- Lies between a robot's flat deck and the cover of its power box, to keep out drips and spray.
- Datum: the cover's middle. Its walls are 1.5 mm sheet, 280 mm over the outside in x and 200 in y.
- The x walls end in a bare edge. The y walls turn outward into feet that reach y = ±118.
- Cover and feet stand 2 mm above the deck. Six M4 screws pass through the feet at x = 0 and ±110, y = ±111.
- Inside, two bolted units have feet that reach x = -134, at y = -60 to -30 and y = 5 to 25.
- The cover comes off for service; the seal stays on the deck.
- Damp air, 5 to 45 °C; ten a year.

Two kinds of edge have to seal in one plane: bare sheet on two sides and broad feet on the others. One closed frame of 3 mm closed-cell foam does both, if it is squeezed to 2 mm.

Outside it measures 286 x 236 mm. That is 3 mm beyond the bare edges, so a cover set slightly askew still lands on foam, and flush with the feet. The opening is 260 x 180 mm, which leaves 13 mm under the bare edges and 28 mm under the feet. Six 8.5 mm holes pass the screws, each with a spacer ring round it.

Foam alone wouldn't stop the squeeze at 2 mm: the screws could crush it around them and bow the feet. So each hole takes a stainless steel ring 2 mm thick, 8 mm outside and 4.5 mm in the bore, for the foot to land on. The holes leave 16.75 mm of foam toward the opening and 2.75 mm toward the outer edge. The rings are laid in once the foam is stuck down; they are loose, so all six must be in place before the cover goes back on.

The weak spot is on the inside: the two units' feet overlap the foam by 4 mm. It has to be trimmed there at fitting, so that they sit flat. The sealing line, from x = -138.5 outward, stays whole.

Self-adhesive sheet, cut flat, holds the frame to the deck when the cover is lifted.

The model, in CadQuery:

```python
"""Power gasket."""

import cadquery as cq

RING_HOLE = 8.5  # for spacer rings 4.5 x 8 x 2, which stop the squeeze at 2 mm
GASKET = 3
GASKET_W = 10
POWER = (280, 200, 102)
POWER_FOOT = 18
POWER_SCREW_X = (-110, 0, 110)


def about(size, middle=0):
    return middle - size / 2, middle + size / 2


def rounded(width, height, radius):
    return cq.Sketch().rect(width, height).vertices().fillet(radius)


POWER_FEET = [(x, y) for x in POWER_SCREW_X for y in about(POWER[1] + POWER_FOOT + 4)]

width, length, _ = POWER
window = (
    cq.Workplane("XY")
    .placeSketch(rounded(width - 2 * GASKET_W, length - 2 * GASKET_W, 5))
    .extrude(GASKET)
)
gasket = (
    cq.Workplane("XY")
    .placeSketch(rounded(width + 6, length + 2 * POWER_FOOT, 3))
    .extrude(GASKET)
    .cut(window)
    .faces(">Z")
    .workplane(origin=(0, 0, GASKET))
    .pushPoints(POWER_FEET)
    .hole(RING_HOLE)
)

result = gasket
```
